This shaft carries the output of a small toy gearbox to a hub at each end, and also serves as the axle of a faster gear. Datum: the shaft's middle; z runs toward the pressed-on gear. Millimetres.

1. Hubs: hexagon sockets from z ±12.5 to ±18.5, 2.05 across flats at the mouth and 1.98 at the far end.
2. Pressed-on gear: hexagon bore 1.98 across flats, z 6.4 to 10. The shaft must place it endways.
3. Free gear: bore 2.5, lying between z −4.1 and 6.0, turning at about 1,100 rpm without oil. The shaft's far end is pushed through this bore in assembly.
4. Torque 8.6 mN m at stall; one hub may take all of it.
5. A child pushes the parts together by hand, so the ends must find their sockets.
6. 200,000 a year, at toy prices.

One shaft has to be round in the middle and hexagonal at both ends. Turning it and milling twelve flats would be slow, so at 200,000 a year it is cold formed from 2.4 mm bolt-steel wire. The wire itself remains as the journal, from z −3.6 to 6.4, with 0.1 of play in the free gear.

The ends are hexagons 2.0 across flats, so 2.31 across corners. That is less than the journal, and the free gear's 2.5 bore passes over them. At z 6.4 the journal ends in a square shoulder, where the pressed gear stops. The other end of the journal runs out in a short taper.

Strength is no issue: on the 2 mm circle inside the flats, 16 × 8.6/(π × 2³) gives 5.5 MPa. Overall length is 37, which fills both sockets. The tips are pointed by 0.4 to find the hubs. Nickel plating finishes it.

CAD program (OpenSCAD, mm):

```openscad
// Output shaft. Round under the free gear; the pressed-on gear and the hubs sit on its pointed hexagon ends.

$fn = 96;

LEAD_IN = 0.3;
SHAFT_D = 2;  // across the hexagons' flats
OUTPUT_SHAFT_L = 37;
SHAFT_POINT = 0.4;
JOURNAL_D = 2.4;  // the output shaft's round middle; the free gear passes the hexagon's corners
JOURNAL_X = [-3.6, 6.4];

eps = 0.01;
end = OUTPUT_SHAFT_L / 2;
corner_r = SHAFT_D / 2 / cos(30);
point_r = corner_r - SHAFT_POINT;

// Hexagon bar, its corners turned to a 45 degree point at both ends
module pointed_hexagon() {
    intersection() {
        cylinder(r = corner_r, h = OUTPUT_SHAFT_L + 2 * eps, center = true, $fn = 6);
        rotate_extrude()
            polygon([[0, -end], [point_r, -end], [point_r + end, 0], [point_r, end], [0, end]]);
    }
}

// Round middle, with a lead-in on its lower end and a square shoulder on its upper end
module journal() {
    start = JOURNAL_X[0];
    shoulder = JOURNAL_X[1];
    rotate_extrude()
        polygon([
            [0, start - LEAD_IN],
            [corner_r, start - LEAD_IN],
            [JOURNAL_D / 2, start],
            [JOURNAL_D / 2, shoulder],
            [0, shoulder]
        ]);
}

union() {
    pointed_hexagon();
    journal();
}
```
